The shaft takes torque from a gearbox to the track sprocket of a small carrier, and carries the sprocket outside its bearings.

Distances are outward from the machine's middle, in mm:

| Neighbour | Bore | From - to |
|---|---|---|
| Gearbox hollow shaft, 8 mm keyway | 28 | 123 - 235 |
| Inner bearing 6206 | 30 | 245 - 261 |
| Outer bearing 6206 | 30 | 320 - 336 |
| Seal's running ring | 30 | 336 - 349 |
| Sprocket hub, 8 mm keyway | 30 | 349 - 435 |

- An M10 x 25 bolt with a 10 mm washer clamps the hub, ring and outer bearing inward.
- Torque: 138 N m rated, 275 peak, in both directions, at 75 rpm.
- The track pulls sideways with up to 5 kN at 372.
- 120 a year. The gearbox must slide off for service.

Reversing torque and an overhung pull mean fatigue, so the shaft is turned from 42CrMo4 and its journals are ground.

A 35 mm collar between the bearings gives each a shoulder. The bearing seats are 30.01, a light press. The gearbox end is 27.97 and the hub end 29.97, so both neighbours slide. The shaft ends at 434, 1 mm inside the hub's face, which makes the washer press on the hub and not on the shaft. The M10 thread is 18 deep for the 14 mm of bolt that enters.

At the outer bearing the pull gives 5 kN x 44 mm = 220 N m, or 83 MPa. With 52 MPa of shear at peak torque that is about 120 MPa combined. That leaves out the notch where the collar meets each bearing seat, one of them only 8 mm from there. A sharp corner would raise the bending stress threefold or more, and a fatigue crack could start in it. So each corner has a 0.8 mm radius, which the bearings' 1 mm edges clear. It holds the rise to about twofold, or 240 MPa, and 42CrMo4, bought quenched and tempered, endures about 400.

Both keyseats are 80 long and 4 deep. An 8 x 7 key then bears at 275 N m with 91 MPa in the gearbox bore. The seats are 0.04 narrower than the key, so it cannot work loose when the drive reverses.

CAD program (build123d, mm):

```python
"""Drive shaft. z = 0 is its gearbox end, 125 from the machine's middle, and z runs outward."""

import math
from build123d import *

PLATE = 8
PITCH = {3: 0.5, 5: 0.8, 6: 1, 8: 1.25, 10: 1.5, 12: 1.75, 16: 2}
HULL_Y = 240
REDUCER_W = 106
REDUCER_Y = HULL_Y - PLATE - REDUCER_W / 2
SHAFT_BEARING = (30, 40.3, 62, 16)  # 6206-2RS: the outer one takes 1.6 times the sprocket's load, so its static rating of 11.2 kN allows 7 kN at the sprocket
SHAFT_D, REDUCER_BORE, SHAFT_Y, SHAFT_END, COLLAR_D, BEARING_Y = 30, 28, 125, 434, 35, (245, 320)
KEY = (8, 7, 80)
KEY_SEAT = 4
KEY_Y = (REDUCER_Y, 391)
KEY_SEAT_W = KEY[0] - 0.04  # P9: tight, because the drive reverses
END_TAP = 18
CORNER_R = 0.8  # where the collar meets the bearing seats, against fatigue; the bearings' edges are 1 mm


def half_section(points, rounded=(), radius=0):
    """(radius, z) points to revolve about z; the corners numbered in rounded get the radius."""
    with BuildSketch(Plane.XZ) as section:
        with BuildLine():
            Polyline(*points, close=True)
        make_face()
        if rounded:
            fillet([v for v in section.vertices() if any(math.dist((v.X, v.Y), points[k]) < 1e-6 for k in rounded)], radius)
    return section.sketch


def blind_thread(d, depth):
    """Half section of a tapped hole that goes down from z = 0, drilled three pitches deeper."""
    core, floor = (d - PITCH[d]) / 2, depth + 3 * PITCH[d]
    return [(0, 0), (d / 2, 0), (d / 2, -depth), (core, -depth), (core, -floor), (0, -floor - core * math.tan(math.radians(20)))]


def shaft_outline():
    """(radius, z) from the reducer's end outward: f7 in the reducer, k6 in both bearings, a collar between, f7 in the hub."""
    slip, seat, collar, width = SHAFT_D / 2 - 0.015, SHAFT_D / 2 + 0.005, COLLAR_D / 2, SHAFT_BEARING[3]
    first, second, end = (y - SHAFT_Y for y in (*BEARING_Y, SHAFT_END))
    stub = REDUCER_BORE / 2 - 0.015
    return [(stub - 1, 0), (stub, 1), (stub, first - 3), (seat, first), (seat, first + width), (collar, first + width), (collar, second),
            (seat, second), (seat, second + width), (slip, second + width + 1), (slip, end - 1), (slip - 1, end)]


end = SHAFT_END - SHAFT_Y
with BuildPart() as shaft:
    revolve(half_section([(0, 0), *shaft_outline(), (0, end)], rounded=(5, 8), radius=CORNER_R), Axis.Z)
    revolve(half_section([(r, end + z) for r, z in blind_thread(10, END_TAP)]), Axis.Z, mode=Mode.SUBTRACT)
    for y, d in zip(KEY_Y, (REDUCER_BORE, SHAFT_D)):
        with BuildSketch(Plane.YZ.offset(d / 2 - KEY_SEAT)):
            with Locations((0, y - SHAFT_Y)):
                SlotOverall(KEY[2], KEY_SEAT_W, rotation=90)
        extrude(amount=KEY_SEAT, mode=Mode.SUBTRACT)

result = shaft.part
```
